Twenty-four insulated leads rise from a transformer's high-voltage coils, between the core's rear clamp and the tank wall. They need a support that holds each in its place, at two levels, with one pattern for both: two per transformer, 600 a year.

The clamp is an earthed steel channel with 50 mm flanges, and a support lies on each flange. Measure from the flange's edge and the middle of its length.

- M12 clearance holes in the flange: 20 mm in from the edge, 135 mm to either side.
- The channel's web: 44 mm in.
- Tank wall: 72 mm out. The leads should rise midway.
- Steel straps: from 415 mm to either side.

The coils are centred at 0 and ±270 mm. From each coil's centre, leads rise at ±12.6, ±37.7, ±62.8 and ±100 mm. They are lashed with cotton tape.

The leads work at 13.2 kV and must stand a 95 kV impulse. The oil is hot, and the leads jerk in a fault.

A flat shelf is enough, provided it doesn't conduct. It is routed from 10 mm G10 laminate, which insulates and stays stiff in hot oil.

The rail is 72 mm wide and reaches 34 mm past the flange. A lead tied to its edge then stands about 36 mm from both the clamp and the tank wall. On the other side it ends 6 mm short of the channel's web, so the same piece fits inside the channel and on top of it.

Each lead has its own slot, 16 × 6 mm, centred 9 mm in from the edge. Tape passes through the slot and round the 6 mm of laminate in front of it. The 24 slots follow the leads' spacing, so the leads rise straight and can't drift together. Where they are closest, 9 mm of laminate remains between slots.

The length of 780 mm takes in the outermost leads at 370 mm and stops 25 mm short of the straps. Two 13.5 mm holes match those in the flange. Their steel washers lie 42 mm from the leads' edge.

CAD program (build123d, mm):

```python
"""Lead rail. Two lie on the upper rear clamp; each HV lead is tied to their edge, x = 0, through a slot."""

from math import radians
from build123d import *

SIDES = (-1, 1)
CLEAR = {5: 5.5, 6: 6.6, 8: 9, 10: 11, 12: 13.5, 16: 17}
CORNER_R = 5  # of flat pieces
CORE_X = 265
LIMB_PITCH = 270
PHASE_YS = (LIMB_PITCH, 0, -LIMB_PITCH)
TIE_X = 113
RAIL_T = 10
MODULE, PINION_TEETH, TAP_STEP, TAPS = 2, 24, 60, 5
PINION_R = MODULE * PINION_TEETH / 2
TAP_PITCH = PINION_R * radians(TAP_STEP)
TAP_STUD_YS = [y + TAP_PITCH * (k - TAPS / 2) for y in PHASE_YS for k in range(TAPS + 1)]
LEAD_RAIL_X, PHASE_LEAD_Y = 432, 100  # the leads rise midway between clamp and tank wall
LEAD_RAIL_BOLT_Y = LIMB_PITCH / 2
LEAD_RAIL_L, LEAD_RAIL_W, TIE_SLOT, TIE_SLOT_IN = 780, 72, (16, 6), 9

with BuildPart() as rail:
    with BuildSketch():
        RectangleRounded(LEAD_RAIL_W, LEAD_RAIL_L, CORNER_R, align=(Align.MAX, Align.CENTER))
        with Locations(*[(-TIE_SLOT_IN, y) for y in TAP_STUD_YS + [y + s * PHASE_LEAD_Y for y in PHASE_YS for s in SIDES]]):
            SlotOverall(*TIE_SLOT, rotation=90, mode=Mode.SUBTRACT)
        with Locations(*[(CORE_X + TIE_X - LEAD_RAIL_X, s * LEAD_RAIL_BOLT_Y) for s in SIDES]):
            Circle(CLEAR[12] / 2, mode=Mode.SUBTRACT)
    extrude(amount=RAIL_T)

result = rail.part
```
